At the tip of each leg of an office chair's base we need something that holds the castor. The castor has an 11 mm stem, 22 mm long, with a sprung grip ring near its top and a 16 mm shoulder that must seat against the mouth. It is pushed in by hand tool from below and has to stay in when the chair is lifted.

Measure heights from the mouth. The leg is a steel box of 1.5 mm sheet, 20 mm wide at the tip. It is welded to the inner side of your part from 15 to 41 mm up, and its top slopes down outward at 13°. The whole base is then polished and chromed, and this end is in plain view. The worst castor load is 1,010 N upward, 20 mm off the stem's axis. We need 100,000 a year.

The stem has to be held upright against 1,010 × 0.02 = 20 N m, and the outside has to weld and polish well. A plain round cup does both. At 100,000 a year it is cold headed from C10C, a soft, weldable steel: a slug is domed, then extruded backward over a punch.

The outside is 20 mm, the leg's own width, so the leg's walls run into it without a step. It is 41 mm tall to reach the leg's top, and a 5 mm radius domes the visible end.

The bore is 11.1 mm, which leaves 4.45 mm of wall. It is 23 mm deep, 1 mm more than the stem, so the castor's shoulder seats before the stem touches bottom. Above it the steel is solid. A cone at the mouth, 12.7 mm wide and 1.6 mm deep, squeezes the grip ring as it enters and still leaves a ring for the 16 mm shoulder to bear on.

The part in CadQuery (millimetres):

```python
"""Castor socket."""

import cadquery as cq

SOCKET_D, SOCKET_DOME, SOCKET_L = 20, 5, 41  # the dressed weld that blends it into the leg is left out
CASTOR_STEM_L = 22
SOCKET_BORE = 11.1
SOCKET_LEAD = 0.8

socket = (
    cq.Workplane("XY")
    .circle(SOCKET_D / 2)
    .extrude(SOCKET_L)
    .faces(">Z").edges().fillet(SOCKET_DOME)
    .faces("<Z").edges().fillet(0.5)
    .faces("<Z").workplane().hole(SOCKET_BORE, CASTOR_STEM_L + 1)  # castor stem 11 x 22
    .cut(cq.Solid.makeCone(SOCKET_BORE / 2 + SOCKET_LEAD, SOCKET_BORE / 2, 2 * SOCKET_LEAD))  # leads the grip ring in
)

result = socket
```
